One of eight sloping sectors of a vehicle's load-bearing lid, the one above the joint between its two hulls. Datum: middle of its lower edge, inner face; x inward, y across, z up.

Its edges are welded to its neighbours. The lower edge lies on the lid's rim at y = ±264. Both side edges kink at (105, ±220.5, 46) and end at the flat crown plate at (330, ±127, 113).

An M8 lid screw with a 25 mm sealing washer passes at x = 70, y = 0, square to the surface. An M16 panel socket for the mast's cable goes in at x = 128, y = 0. Two rack brackets, each 48 mm wide, are welded on at y = ±209 within the first 100 mm; each can pull up with 1 kN.

The whole lid carries 200 kg, outdoors. We build 30 lids a year, with one such sector in each.

Both slopes come from one blank of 4 mm S355, laser-cut and bent once. The kink is only 7°, from 23.7° down to 16.6°, so the press brake makes it easily, and it saves a 441 mm weld across the panel. The bend's inner radius is 8 mm. It also stiffens the panel under the deck load.

The rack brackets stand on the lower slope, clear of the bend, so their feet can be cut straight. Only each bracket's outer side runs past the panel's side edge, from about x = 75 on, and ends 10 mm over the neighbouring sector. That sector falls away, which leaves a gap of up to 3 mm under the foot: the seam is ground flush there first, and the bracket's weld fills the gap.

The screw hole is 12 mm for an M8. This lets the welded lid find its place on the hull, and the 25 mm washer still covers and seals the hole. The socket's hole is 16.3 mm. It lies on the upper slope, 23 mm beyond the bend, where its nut and seal find a flat face.

Paint follows after the lid is welded.

CAD program (FreeCAD, mm):

```python
"""Lid waist sector. Drawn at the lid's tail end; a half turn about the lid's middle brings it to the waist. The brief's datum lies at (416, 0, 657), and the brief's x and y run toward -x and -y here."""

import math
import FreeCAD as App
import Part
from FreeCAD import Vector

SKIN = 4
SKIN_R = 8
HALF_WIDTH = 508
BELT_Z = 645
REAR_BELT = [(-508, 264), (-264, HALF_WIDTH), (172, HALF_WIDTH), (416, 264)]
RIM_OUT = 8
LID_SEAT = (80, RIM_OUT, 4)
LID_RIM_Z = BELT_Z + SKIN + LID_SEAT[2]
LID_Z = LID_RIM_Z + SKIN
CREASE, CROWN = (105, 703), (330, 770)
REAR_SLOPE = (CREASE[1] - LID_Z) / CREASE[0]
LID_SOCKET_IN = 128  # inset of the mast cable's socket
LID_SCREW_IN = 70
ROOF_SLOPE = (CROWN[1] - CREASE[1]) / (CROWN[0] - CREASE[0])

TAIL_X, TAIL_Y = REAR_BELT[3]


def side(p):
    """The sector's two corners level with a point on the middle plane."""
    y = TAIL_Y - (TAIL_X - p.x) * math.tan(math.radians(45 / 2))  # the belt turns 45 degrees at each corner
    return Vector(p.x, -y, p.z), Vector(p.x, y, p.z)


def flat(start, end, normal):
    """A flat piece of sheet; start and end lie on its inner face."""
    a, b = side(start)
    c, d = side(end)
    return Part.Face(Part.makePolygon([a, b, d, c, a])).extrude(normal * SKIN)


def hole(d, p, normal):
    """A plain hole through the sheet, from a point on its inner face."""
    return Part.makeCylinder(d / 2, SKIN + 2, p - normal, normal)


def lid_sector():
    """One of the rear lid's eight sectors: shoulder and roof, with a crease between."""
    eaves = Vector(TAIL_X, 0, LID_Z)
    crease = Vector(TAIL_X - CREASE[0], 0, CREASE[1])
    crown = Vector(TAIL_X - CROWN[0], 0, CROWN[1])

    angle = math.atan(REAR_SLOPE) - math.atan(ROOF_SLOPE)
    back = SKIN_R * math.tan(angle / 2)
    shoulder_end = crease + (eaves - crease).normalize() * back
    roof_start = crease + (crown - crease).normalize() * back

    shoulder = flat(eaves, shoulder_end, shoulder_normal)
    roof = flat(roof_start, crown, roof_normal)

    # the bend is as wide as the roof's edge
    a, b = side(roof_start)
    out = roof_normal * SKIN
    section = Part.Face(Part.makePolygon([a, b, b + out, a + out, a]))
    bend = section.revolve(roof_start - roof_normal * SKIN_R, Vector(0, 1, 0), math.degrees(angle))

    return shoulder.multiFuse([bend, roof]).removeSplitter()


shoulder_normal = Vector(REAR_SLOPE, 0, 1).normalize()
roof_normal = Vector(ROOF_SLOPE, 0, 1).normalize()

LID_SCREW = Vector(TAIL_X - LID_SCREW_IN, 0, LID_Z + LID_SCREW_IN * REAR_SLOPE)
LID_SOCKET = Vector(TAIL_X - LID_SOCKET_IN, 0, CREASE[1] + (LID_SOCKET_IN - CREASE[0]) * ROOF_SLOPE)

sector = lid_sector()
sector = sector.cut(hole(12, LID_SCREW, shoulder_normal))
sector = sector.cut(hole(16.3, LID_SOCKET, roof_normal))

result = sector
Part.show(result)
```
